Needed: 20,000 a year of the part that closes the back of a servo motor, holds its rear bearing and carries its encoder. The datum is the housing's rear end, rearward positive.
- Housing: bore 101 H7, 9.5 deep; four M5 on a 112 circle, one at 28.8 across and 48 up, the rest at quarter turns; outline 110 across at most. The housing itself is 109 across with four arms 71 wide, and has grooves along it, 2.5 deep in the arms' ends and 1.5 in their sides.
- Bearing, 40 outside, from -5.5 to 6.5. Its outer ring must slide; a wave washer behind it needs 2 mm. Load 230 N radial.
- Shaft neck, 14 diameter, passes through.
- Encoder spring: lies at 15.5, on two M3 on a 58 circle, left and right.
- Encoder cover: bore 72, mouth at 12.8 on a gasket; four M3, one at 23.5 across and 36 up, the rest at quarter turns.
- A lead grommet, 12.8 across, hangs through the housing's top wall, centred at -12.
- IP65.

The shield joins three centred fits, so it is an A380 die casting with its spigot and bearing bore turned in one holding, and the cover's pilot in the next.

The bearing seat is H6 and runs from -9 to 8.5. That leaves the washer its 2 mm and lets the ring slide as the housing grows. The shaft hole is 16, 1 mm clear all round. A ring 3.5 high behind the 12 mm plate is the cover's pilot, and its end is also the plane for the spring.

The spigot carries an O-ring. At the top a notch 14 wide is cut 3.8 into its end to clear the grommet, and it stops 1.6 short of the O-ring groove. Four ribs run from the bearing boss to the blind bosses of the cover's screws. The lobes are cored 9 deep from the joint side.

The model, in build123d:

```python
"""Rear shield."""

from math import atan2, cos, degrees, hypot, radians, sin, sqrt, tan
from build123d import *

FLANGE = 110
FLANGE_T = 12
TIE_CIRCLE, TIE_ANGLE = 112, 59  # the four M5 of each shield
TIE_HOLE = 5.5
TIE_SINK_D = 10
TIE_SINK = 5.5
HOUSING_L, HOUSING_W, ARM_W = 111, 109, 71
GROOVE_DEPTH = 2.5
LEDGE_GROOVE_DEPTH = 1.5
SHIELD_T, SHIELD_ARM_W, SHIELD_R, SHIELD_BLEND = 12, 72, 2, 1.5
REAR_AT = FLANGE_T + HOUSING_L
STOCK, DRAFT, CORE_DRAFT = 0.5, 1.2, 2.5
SLIP = 0.04
LEAD_IN = 0.5
SPIGOT_L, SPIGOT_WALL, SPIGOT_RAMP = 9, 2.7, 1  # the land beyond the O-ring centres each shield before its ring enters
REAR_SEAT_D = 101
SPIGOT_PLAY = 0.02
O_GROOVE_AT = 1.2
O_GROOVE_W = 2.4
O_GROOVE_DEPTH = 1.2
WEB_T = 3.5
RIB_T = 3.2
BOSS_WALL = 3.8
POCKET_DEPTH = 9
POCKET_LAND = 1
POCKET_IN = 51.3
PIN_CORE_AT, PIN_CORE_D = 20.3, 3.6
REAR_BEARING, REAR_BEARING_AT = (17, 40, 12), 117.5  # 6203, sealed, floating
FLOAT_PLAY = 0.01  # the rear seat is H6, and opens as the shield warms
WAVE_GAP = 2
REAR_FLOOR = REAR_BEARING_AT + REAR_BEARING[2] + WAVE_GAP - REAR_AT
REAR_BOSS_END, TAIL_HOLE = -SPIGOT_L, 16
COVER_PILOT_D, COVER_PILOT_H, COVER_PILOT_WALL = 72, 3.5, 3
LEAF_CIRCLE = 58
COVER_SCREW = (23.5, 36)
GROMMET_NOTCH_W, GROMMET_NOTCH_FLOOR = 14, -5.2  # in the rear spigot
TAP_DRILL = {2.5: 2.05, 3: 2.5, 4: 3.3, 5: 4.2, 6: 5}
PITCH = {2.5: 0.45, 3: 0.5, 4: 0.7, 5: 0.8, 6: 1}
COVER_THREAD = 8
LEAF_THREAD = 6.5
UNDER_TAP, DRILL_POINT = 2.5, 140  # pitches drilled beyond a blind thread
UP, DOWN = (Align.CENTER, Align.CENTER, Align.MIN), (Align.CENTER, Align.CENTER, Align.MAX)


def polar(r, angle):
    return r * cos(radians(angle)), r * sin(radians(angle))


def turned(point, angle):
    (x, y), (c, s) = point, polar(1, angle)
    return x * c - y * s, x * s + y * c


QUARTERS = (0, 90, 180, 270)
TIE_HOLES = [polar(TIE_CIRCLE / 2, TIE_ANGLE + q) for q in QUARTERS]
COVER_ANGLE = degrees(atan2(COVER_SCREW[1], COVER_SCREW[0]))
COVER_HOLES = [turned(COVER_SCREW, q) for q in QUARTERS]
LEAF_HOLES = [polar(LEAF_CIRCLE / 2, a) for a in (0, 180)]


def outline(points, plane=Plane.XY):
    """A polygon; a third number in a point is the radius of that corner."""
    with BuildSketch() as shape:
        Polygon(*[p[:2] for p in points], align=None)
        for radius in {p[2] for p in points if len(p) > 2}:
            corners = [Vector(p[:2]) for p in points if p[2:] == (radius,)]
            fillet([v for v in shape.vertices() if any((Vector(v) - c).length < 1e-6 for c in corners)], radius)
    return plane * shape.sketch


def half_section(points):
    """(radius, z) points, to be revolved about z."""
    return outline(points, Plane.XZ)


def turned_away(path, radius):
    """The ring of metal that lies between a turned path and the given radius."""
    return half_section([*path, (radius, path[-1][1]), (radius, path[0][1])])


def drilled_depth(size, thread):
    return thread + UNDER_TAP * PITCH[size]


def tapped_hole(size, thread):
    """A blind tapped hole that runs from z = 0 down."""
    r, depth = TAP_DRILL[size] / 2, drilled_depth(size, thread)
    tip = depth + r / tan(radians(DRILL_POINT / 2))
    with BuildPart() as hole:
        revolve(half_section([(0, 0), (size / 2, 0), (size / 2, -thread), (r, -thread), (r, -depth), (0, -tip)]), Axis.Z)
    return hole.part


def cross_outline(across, arm):
    """A round body with four arms: the outline of the housing and the rear shield."""
    with BuildSketch() as shape:
        Rectangle(across, arm)
        Rectangle(arm, across)
        Circle(across / 2 - 0.1)
    return shape.sketch


def spigot_path(seat_d, face, way):
    """A shield's spigot from its end to the joint face; way is the side that it points to."""
    r, end = (seat_d - SPIGOT_PLAY) / 2, face + way * SPIGOT_L
    return [(r - LEAD_IN, end), (r, end - way * SPIGOT_RAMP), (r, face)]


def o_groove(seat_d, face, way):
    """The root radius of a spigot's O-ring groove, and its two flanks."""
    return seat_d / 2 - O_GROOVE_DEPTH, face + way * O_GROOVE_AT, face + way * (O_GROOVE_AT + O_GROOVE_W)


def lobe_pockets():
    """The cores of a shield's lobes: a large one where there is no screw, a small one beside each screw.
    They stay inside the floors of the housing's grooves, so that its end shuts them."""
    out, side = HOUSING_W / 2 - GROOVE_DEPTH - POCKET_LAND, ARM_W / 2 - LEDGE_GROOVE_DEPTH - POCKET_LAND
    with BuildSketch() as pockets:
        with PolarLocations(0, 4):
            add(outline([(out, 11, 1.3), (out, side, 1.3), (sqrt(POCKET_IN ** 2 - side ** 2) + 1, side, 1.3), polar(POCKET_IN, 27) + (30,)]))
        with Locations(*[turned((PIN_CORE_AT, out - PIN_CORE_D / 2), q) for q in QUARTERS]):
            Circle(PIN_CORE_D / 2)
    return pockets.sketch


OUTSIDE = FLANGE  # a radius beyond every corner
REAR_SPIGOT = spigot_path(REAR_SEAT_D, 0, -1)
REAR_GROOVE = o_groove(REAR_SEAT_D, 0, -1)
REAR_BORE = [(REAR_BEARING[1] / 2 + LEAD_IN, REAR_BOSS_END), ((REAR_BEARING[1] + FLOAT_PLAY) / 2, REAR_BOSS_END + LEAD_IN),
             ((REAR_BEARING[1] + FLOAT_PLAY) / 2, REAR_FLOOR), (TAIL_HOLE / 2, REAR_FLOOR), (TAIL_HOLE / 2, SHIELD_T)]
LEAF_FACE = SHIELD_T + COVER_PILOT_H
COVER_PILOT_PATH = [(COVER_PILOT_D / 2 - LEAD_IN, LEAF_FACE), ((COVER_PILOT_D - SLIP) / 2, LEAF_FACE - LEAD_IN), ((COVER_PILOT_D - SLIP) / 2, SHIELD_T)]


def rear_shield_casting():
    """The die casting, with stock on every face that is turned."""
    bore, boss, boss_end = REAR_BEARING[1] / 2, REAR_BEARING[1] / 2 + BOSS_WALL, REAR_BOSS_END - STOCK
    spigot, spigot_in, floor = REAR_SEAT_D / 2 + STOCK, REAR_SEAT_D / 2 - SPIGOT_WALL, SHIELD_T - WEB_T
    pilot, pilot_in, back = COVER_PILOT_D / 2 + STOCK, COVER_PILOT_D / 2 - COVER_PILOT_WALL, SHIELD_T + STOCK
    with BuildPart() as casting:
        with BuildSketch(Plane.XY.offset(-STOCK)) as rim:
            add(cross_outline(FLANGE, SHIELD_ARM_W))
            fillet(rim.vertices(), SHIELD_R)
        extrude(amount=SHIELD_T + 2 * STOCK, taper=DRAFT)
        fillet(casting.edges().group_by(Axis.Z)[-1], SHIELD_BLEND)
        Cylinder(spigot - 2, 4 * SHIELD_T, mode=Mode.SUBTRACT)
        revolve(half_section([
            (TAIL_HOLE / 2 - 0.7, SHIELD_T), (TAIL_HOLE / 2 - 0.4, REAR_FLOOR - STOCK), (bore - 0.8, REAR_FLOOR - STOCK, 0.6),
            (bore - 0.25, boss_end), (boss, boss_end), (boss + 0.8, floor, 2), (spigot_in - 0.7, floor, 2),
            (spigot_in, -SPIGOT_L - STOCK), (spigot - 0.2, -SPIGOT_L - STOCK), (spigot, -STOCK), (spigot, back), (pilot, back),
            (pilot - 0.2, LEAF_FACE + STOCK), (pilot_in + 0.3, LEAF_FACE + STOCK), (pilot_in, SHIELD_T, 1)]), Axis.Z)
        with BuildSketch(Plane.XY.offset(floor + 1)):  # ribs from the bearing boss to the cover screws' bosses
            with PolarLocations((boss + spigot_in) / 2, 4, COVER_ANGLE):
                Rectangle(spigot_in - boss + 3, RIB_T)
        extrude(amount=-floor, taper=CORE_DRAFT)
        with BuildSketch(Plane.XY.offset(floor + 1)):  # bosses for the cover's screws, joined to the spigot
            with PolarLocations(hypot(*COVER_SCREW) + 1, 4, COVER_ANGLE):
                RectangleRounded(9.4, 7.4, 3)
        extrude(amount=-(floor + 1), taper=CORE_DRAFT)
        with BuildSketch(Plane.XY.offset(floor + 1)):  # pads under the spring's bosses
            with PolarLocations(LEAF_CIRCLE / 2 - 2, 2):
                RectangleRounded(12, 8, 3)
        extrude(amount=-(floor - 2), taper=CORE_DRAFT)
        with Locations(*[(x, y, SHIELD_T - 1) for x, y in LEAF_HOLES]):
            Cone(4.8, 4.5, COVER_PILOT_H + STOCK + 1, align=UP)
        with Locations(*[(x, y, back) for x, y in TIE_HOLES]):
            Cone(TIE_SINK_D / 2 - 0.75, TIE_SINK_D / 2 - 0.4, TIE_SINK, align=DOWN, mode=Mode.SUBTRACT)
        with Locations(*[(x, y, -STOCK) for x, y in TIE_HOLES]):
            Cone(TIE_HOLE / 2 - 0.7, TIE_HOLE / 2 - 0.3, SHIELD_T - TIE_SINK + 2 * STOCK, align=UP, mode=Mode.SUBTRACT)
        extrude(Pos(0, 0, -STOCK) * lobe_pockets(), POCKET_DEPTH + STOCK, dir=(0, 0, 1), taper=3, mode=Mode.SUBTRACT)
        notch = [(GROMMET_NOTCH_W / 2 + LEAD_IN, boss_end), (GROMMET_NOTCH_W / 2, GROMMET_NOTCH_FLOOR, 1)]
        extrude(outline([(-x, *rest) for x, *rest in notch] + notch[::-1], Plane.XZ.offset(-spigot)), 2 * SPIGOT_WALL, both=True, mode=Mode.SUBTRACT)
    return casting.part


root, near, far = REAR_GROOVE
inside = REAR_SEAT_D / 2 - SPIGOT_WALL - 2
with BuildPart() as shield:
    add(rear_shield_casting())
    for cut in (turned_away(REAR_BORE, 0), turned_away([(root, near), (root, far)], OUTSIDE),
                turned_away([(0, REAR_BOSS_END - 1), (0, REAR_BOSS_END)], OUTSIDE),
                turned_away([(inside, -SPIGOT_L - 1), (inside, -SPIGOT_L), *REAR_SPIGOT], OUTSIDE),
                turned_away([(0, LEAF_FACE + 1), (0, LEAF_FACE), *COVER_PILOT_PATH], OUTSIDE)):
        revolve(cut, Axis.Z, mode=Mode.SUBTRACT)
    with Locations(*[(x, y, SHIELD_T) for x, y in TIE_HOLES]):
        CounterBoreHole(TIE_HOLE / 2, TIE_SINK_D / 2, TIE_SINK)
    with Locations(*[(x, y, SHIELD_T) for x, y in COVER_HOLES]):
        add(tapped_hole(3, COVER_THREAD), mode=Mode.SUBTRACT)
    with Locations(*[(x, y, LEAF_FACE) for x, y in LEAF_HOLES]):
        add(tapped_hole(3, LEAF_THREAD), mode=Mode.SUBTRACT)

result = shield.part
```
